- Job: holds the hand lever that swings a broom to a new angle while it is lifted off the ground.
- Datum: top of the steel plate that turns with the broom, and the lever's middle line, 97 mm ahead of the swing axis and 6 mm to its left.
- Lever: 15.9 mm square tube, upright, from 2 to 196 mm above the plate, with M5 cross holes at 14 and 59 mm. It must come off for repair.
- Hand force: 50 N sideways at the lever's tip.
- Room: a fixed cover's face stands 71 mm ahead of the swing axis. Lever and foot swing 15 degrees each way in front of it.
- Outdoors.
- 12 a year.

The lever must be removable, so the foot is a flat upright strip welded to the plate, and the lever bolts to its side. Laser-cut S235 of 4.76 mm is enough. A square lower edge won't do for the weld: the lever stands against the strip only 2 mm above the plate, so a 3 mm fillet on that side would foul it by 1 mm, and a fillet on the outer side alone would be bent open at its root. So the lower edge is bevelled on the outer side, 4 mm at 45 degrees, which leaves 0.76 mm to stand on the plate, and it is welded through from there, with less than 2 mm of weld standing up on the lever's side. The joint is then as strong as the strip, which bears 50 × 196 / (25 × 4.76² / 6) = 104 MPa at the plate.

The strip starts flush with the lever's front face and is 25 mm wide. At full swing its rear edge passes the cover with about 1 mm to spare, so it can't be wider toward the rear. Two 5.5 mm holes match the lever's and keep it from turning.

The sideways push bends the strip across its thin side: 50 × 182 / (19.5 × 4.76² / 6) = 124 MPa beside the lower hole. Above about 95 N it would stay bent. That is the limit of this simple foot, and a stuck broom should be pushed at its hood. The strip is 112 mm high.

CAD program (build123d, mm):

```python
"""Lever foot. Welded on the slew plate, whose top is z = 426.35; -y is ahead. The lever's middle line is y = 0, and its left face, which lies on the foot, is x = 0."""

from build123d import *

T5 = 4.76
T6 = 6.35
CLEAR = {3: 3.4, 4: 4.5, 5: 5.5, 6: 6.6, 8: 9, 10: 11, 12: 13.5}
HOOD_Z = 420
LEVER = 15.875
FOOT_W, FOOT_TOP, LEVER_SCREW_ZS = 25, 538, (440, 485)
WELD_BEVEL = 4

with BuildPart() as part:
    with BuildSketch(Plane.YZ):
        with Locations((-LEVER / 2, HOOD_Z + T6)):
            Rectangle(FOOT_W, FOOT_TOP - HOOD_Z - T6, align=Align.MIN)
        with Locations(*[(0, z) for z in LEVER_SCREW_ZS]):
            Circle(CLEAR[5] / 2, mode=Mode.SUBTRACT)
    extrude(amount=T5)
    # the outer lower edge, to weld it through from the side away from the lever
    chamfer(part.edges().filter_by(Axis.Y).group_by(Axis.Z)[0].sort_by(Axis.X)[-1], WELD_BEVEL)

result = part.part
```
